Datum: the floor and the robot's vertical axis; angles from the heading.

- Job: closes the foot of a round mobile robot round its sides and back, from 53.5° on one side to 53.5° on the other. A front section meets it there.
- Base plate: top face 90 mm up, 240 mm radius, M4 threads at 231 mm radius, at ±63°, ±117° and ±162°.
- Shells above: outer radius about 249 mm. The visible joint lies at 116 mm height further than 128 mm ahead of the axis, and falls to 94 mm from 66 mm ahead. The shells hang 0.6 mm above it; their lowest 4 mm is only the outer 1.5 mm of their wall.
- Drive wheels inside reach 236 mm radius.
- Rear casters: their forks swing out under this part, up to 67 mm high.
- Rear shell's two brackets: on the base plate at ±145°, 14 mm wide, outer faces at 245 mm radius.
- Charging contacts at the back: a block 70 mm wide on a steel bracket, its underside 99 mm up. The shell is notched round it, 73 mm wide and down to its lower edge.
- Floor clearance at least 60 mm; nothing beyond 255 mm radius.
- Knocks from feet and furniture; wet floors.
- 1,000 a year.

A long curved band with tabs, a thousand times a year, suits injection moulding. ABS takes knocks and disinfectant splashes.

The band runs from 70 mm up to the stepped joint. Its wall is 3.4 mm thick at the base plate's level, where the mould parts under the tabs, and thins upward with the 0.6° draft. It clears the wheels by about 9 mm, and the caster forks below it by just under 3 mm, so its edge can't go lower.

At the top the outer 1.8 mm is cut away, which leaves a lip 4 mm high behind the shells' edge. This half lap hides the gap and keeps splashes out without the parts touching. Only under the charging contacts does no shell cover the lip: a slit 1 mm high stays open there, with the bracket's upright behind it.

Six tabs, 16 mm wide and 3 mm thick, lie on the base plate. Their slots are 4.5 by 5.5 mm with the long way radial: a moulding this wide varies in shrinkage, and an M4 screw can then sit 0.75 mm in or out. Each end stops 0.3 mm short of the seam.

A plain lip would pass the rear shell's brackets by only 0.35 mm, and a skirt that sits 0.75 mm in would press on them. So the wall has a recess inside at ±145°, 0.5 mm deep and 20 mm wide, from 93 mm height up through the lip, which stays 0.9 mm thick there. That makes the gap 0.85 mm.

The part in build123d (millimetres):

```python
"""Rear skirt."""

import functools
import math
from build123d import *

WALL = 3.0
DRAFT = 0.6
SLOPE = math.tan(math.radians(DRAFT))
SEAM = 0.3
SLOT_W, SLOT_L = 4.5, 5.5  # for M4; radial, to take up the skirt's shrinkage
BASE_Z = 85.0
BASE_T = 5.0
BASE_TOP = BASE_Z + BASE_T
SKIRT_R, SKIRT_Z, SKIRT_FRONT_TOP, SKIRT_REAR_TOP = 249.0, 70.0, 116.0, 94.0
STEP_Y0, STEP_Y1 = -128.0, -66.0
LAP = 4.0
LAP_DEPTH = 1.8
SEAM_AZ = 53.5
SEAM_GAP_AZ = math.degrees(SEAM / SKIRT_R)
TAB_R, TAB_W = 231.0, 16.0
REAR_TABS = (63.0, 117.0, 162.0, 198.0, 243.0, 297.0)
BRACKET_AZS, RECESS_W, RECESS_DEPTH = (145.0, 215.0), 20.0, 0.5  # room for the rear shell's brackets when the skirt sits in
UP = (0, 0, 1)


def outline(plane, *corners):
    """A sketch through corners (u, v) or (u, v, radius)."""
    with BuildSketch() as sketch:
        Polygon(*[c[:2] for c in corners], align=None)
        for c in corners:
            if len(c) > 2 and c[2]:
                fillet(sketch.vertices().sort_by_distance((c[0], c[1], 0))[0], c[2])
    return plane * sketch.sketch


def section(*corners, az=90.0):
    """A half section of (r, z) corners to revolve about Z, starting at az."""
    return outline(Plane.XZ.rotated((0, 0, az - 90)), *corners)


def pads(plane, w, h, r, places=((0, 0),)):
    """A sketch of rectangles with corners of radius r; r of half the width gives slots."""
    with BuildSketch(plane) as sketch:
        with Locations(*places):
            if r >= min(w, h) / 2:
                SlotOverall(max(w, h), min(w, h), rotation=0 if w > h else 90)
            elif r:
                RectangleRounded(w, h, r)
            else:
                Rectangle(w, h)
    return sketch.sketch


def radial_slots(z, r, azs):
    """Sketches of screw slots that point at the axis."""
    return [pads(Plane.XY.offset(z).rotated((0, 0, az)), SLOT_W, SLOT_L, SLOT_W, [(0, -r)]) for az in azs]


def drum_r(z, depth=0.0):
    return SKIRT_R - (z - SKIRT_Z) * SLOPE - depth


@functools.cache
def drum(depth):
    """All that lies deeper than depth under the skin of skirt and lower shell."""
    with BuildPart() as part:
        revolve(section((0, 40), (drum_r(40, depth), 40), (drum_r(300, depth), 300), (0, 300), az=130), Axis.Z)
    return part.part


@functools.cache
def under_waist(lift):
    """All that lies under the skirt's stepped top edge, lifted by lift."""
    high, low = SKIRT_FRONT_TOP + lift, SKIRT_REAR_TOP + lift
    with BuildPart() as part:
        extrude(outline(Plane.YZ, (-320, 0), (-320, high), (STEP_Y0 + 10, high, 35), (STEP_Y1 - 10, low, 35), (320, low), (320, 0)), 320, both=True)
    return part.part


start = SEAM_AZ
arc = 360 - 2 * SEAM_AZ
tabs = REAR_TABS

top, tab_top = SKIRT_FRONT_TOP + 2 * LAP, BASE_TOP + WALL
bore = drum_r(BASE_TOP, 3.4)
with BuildPart() as part:
    revolve(section((SKIRT_R, SKIRT_Z), (drum_r(top), top), (bore + (top - BASE_TOP) * SLOPE, top), (bore, BASE_TOP),
                    (bore + (BASE_TOP - SKIRT_Z) * SLOPE, SKIRT_Z), az=start + SEAM_GAP_AZ), Axis.Z, arc - 2 * SEAM_GAP_AZ)
    add(under_waist(LAP), mode=Mode.INTERSECT)
    add(under_waist(2 * LAP) - under_waist(0) - drum(LAP_DEPTH), mode=Mode.SUBTRACT)
    recess_r, recess_arc = bore + RECESS_DEPTH, math.degrees(RECESS_W / bore)
    for az in BRACKET_AZS:  # recesses inside, open at the top
        revolve(section((bore - 1, tab_top), (recess_r + (tab_top - BASE_TOP) * SLOPE, tab_top), (recess_r + (top - BASE_TOP) * SLOPE, top), (bore - 1, top),
                        az=az - recess_arc / 2), Axis.Z, recess_arc, mode=Mode.SUBTRACT)
    for az in tabs:  # tabs that lie on the base plate
        on_plate = Plane.XY.offset(BASE_TOP).rotated((0, 0, az))
        extrude(outline(on_plate, (-TAB_W / 2, -bore - 1), (TAB_W / 2, -bore - 1), (TAB_W / 2, 7 - TAB_R, 5), (-TAB_W / 2, 7 - TAB_R, 5)), tab_top - BASE_TOP, dir=UP)
    for slot in radial_slots(BASE_TOP, TAB_R, tabs):
        extrude(slot, WALL, mode=Mode.SUBTRACT)

result = part.part
```
